Nine cables and hoses, 3 to 6 mm thick, leave a moving head and must be led along the right side of its beam to a hole in the table below. Design what carries them. Datum: the beam's front face, the beam's side, and the carrier's underside. The way is 782 mm long. The beam's side has M4 threads 151 and 651 mm back and an M5 earth thread at 551 mm, all 20 mm up. In front, a plate takes two M5 screws 17 and 53 mm out from the beam, 22 mm up. The lines go down 722 mm back and 35 mm out, through a rubber grommet for a 44 mm hole, with a 50 mm collar. The lines weigh about 1 kg. Sixty a year; lines are laid in from above.

Lines laid in from above want an open trough, so I fold one from 2 mm 5052 sheet: laser cut, bent and anodised.

The lines themselves fill only about 110 mm². The grommet sets the width: its 50 mm collar has to lie flat between the sides, and 70 mm outside leaves 66 inside. The sides are 38 mm high. The front end is folded up as a flange for the two M5 screws; the rear end stays open. The corners are relieved so that the folds don't tear.

An angled key reaches the screws in the inner side from above, but only for part turns at a time, and the outer side bars the way to a straight driver. The outer side therefore has a 10 mm hole opposite each M4 screw and the earth screw, and the driver passes straight through. Anodising insulates, so a toothed washer goes between the tray and the earth wire's ring, and its teeth cut through to the metal. With 1 kg of lines on five screws, thinner sheet would carry the load too.

The model, in build123d:

```python
"""Cable tray. The origin lies on its underside, 35 mm out from the beam's side and 401 mm behind the beam's front face; y runs to the rear, x away from the beam."""

from build123d import *

BEAM_RIGHT = 67
BEAM_FRONT = 88
BEAM_REAR = 850
END_CAP_T = 20
DUCT_W = 70
DUCT_H = 38
DUCT_T = 2
TRAY_EARTH = (150, 20)
RISER = (BEAM_RIGHT + DUCT_W / 2, 790)  # grommet through which a head's cables leave the table


def pair(a, b=0, at=(0, 0)):
    return [(at[0] + i * a / 2, at[1] + i * b / 2) for i in (-1, 1)]


WAYS = {"+x": (1, 0, 0), "-x": (-1, 0, 0), "+y": (0, 1, 0), "-y": (0, -1, 0), "+z": (0, 0, 1), "-z": (0, 0, -1)}


def facing(origin, z, x):
    return Location(Plane(origin, x_dir=WAYS[x], z_dir=WAYS[z]))


def on(way, level, points, along=None):
    """Places on the face that looks this way at this level; points give the other two coordinates."""
    k = "xyz".index(way[1])
    return [facing((*p[:k], level, *p[k:]), way, along or ("+y" if k == 0 else "+x")) for p in points]


DUCT_END_SCREWS, DUCT_SIDE_SCREWS = pair(36, 0, (0, 22)), pair(500, 0, (0, 20))
TRAY_HOLE = (0, RISER[1] - (BEAM_FRONT + BEAM_REAR) / 2)
CLEARANCE_HOLE = {3: 3.4, 4: 4.5, 5: 5.5, 6: 6.6, 8: 9}
CUT = Mode.SUBTRACT
DOWN = (Align.CENTER, Align.CENTER, Align.MAX)


def block(x, y, z, mode=Mode.ADD, r=0, about=Axis.Z):
    """A box; each side is a pair of limits or a size about zero. r rounds the edges along one axis."""
    limits = [sorted(v) if isinstance(v, tuple) else (-v / 2, v / 2) for v in (x, y, z)]
    solid = Solid.make_box(*(b - a for a, b in limits), Plane(tuple(a for a, _ in limits)))
    add(solid.fillet(r, solid.edges().filter_by(about)) if r else solid, mode=mode)


def bore(places, d, depth):
    with Locations(*places):
        Cylinder(d / 2, depth, align=DOWN, mode=CUT)


def clear(places, m, depth):
    bore(places, CLEARANCE_HOLE[m], depth)


def prism(plane, points, start, end, mode=Mode.ADD):
    """A polygon, each corner (u, v) or (u, v, radius), extruded between two levels of its plane."""
    with BuildSketch(plane.offset(start), mode=Mode.PRIVATE) as outline:
        Polygon(*[p[:2] for p in points], align=None)
        for u, v, r in (p for p in points if len(p) == 3):
            fillet(outline.vertices().sort_by_distance((u, v, 0))[0], r)
    extrude(outline.sketch, amount=end - start, dir=plane.z_dir, mode=mode)


def channel(w, depth, t, legs=(True, True)):
    """Section of a sheet with its edges folded up; the inside radius is one thickness."""
    leg = [(w / 2, 0, 2 * t), (w / 2, depth), (w / 2 - t, depth), (w / 2 - t, t, t)]
    first, second = (leg if folded else [(w / 2, 0), (w / 2, t)] for folded in legs)
    return second + [(-u, *rest) for u, *rest in reversed(first)]


def pan(w, h, depth, t, lower=True):
    """A sheet on z = 0 with its flanges folded toward +z, and relieved corners."""
    relief = 2 * t + 1
    prism(Plane.XZ, channel(w, depth, t), relief - h / 2, h / 2 - relief * lower)
    prism(Plane.YZ, channel(h, depth, t, (lower, True)), relief - w / 2, w / 2 - relief)


length = BEAM_REAR - BEAM_FRONT + 2 * END_CAP_T
with BuildPart() as part:
    pan(DUCT_W, length, DUCT_H, DUCT_T)
    block(DUCT_W, (length / 2 - END_CAP_T, length / 2), (0, DUCT_H), CUT)
    clear(on("-x", -DUCT_W / 2, DUCT_SIDE_SCREWS), 4, DUCT_T)
    clear(on("-x", -DUCT_W / 2, [TRAY_EARTH]), 5, DUCT_T)
    bore(on("+x", DUCT_W / 2, [*DUCT_SIDE_SCREWS, TRAY_EARTH]), 10, DUCT_T)
    clear(on("-y", -length / 2, DUCT_END_SCREWS), 5, DUCT_T)
    bore(on("-z", 0, [TRAY_HOLE]), 44, DUCT_T)

result = part.part
```
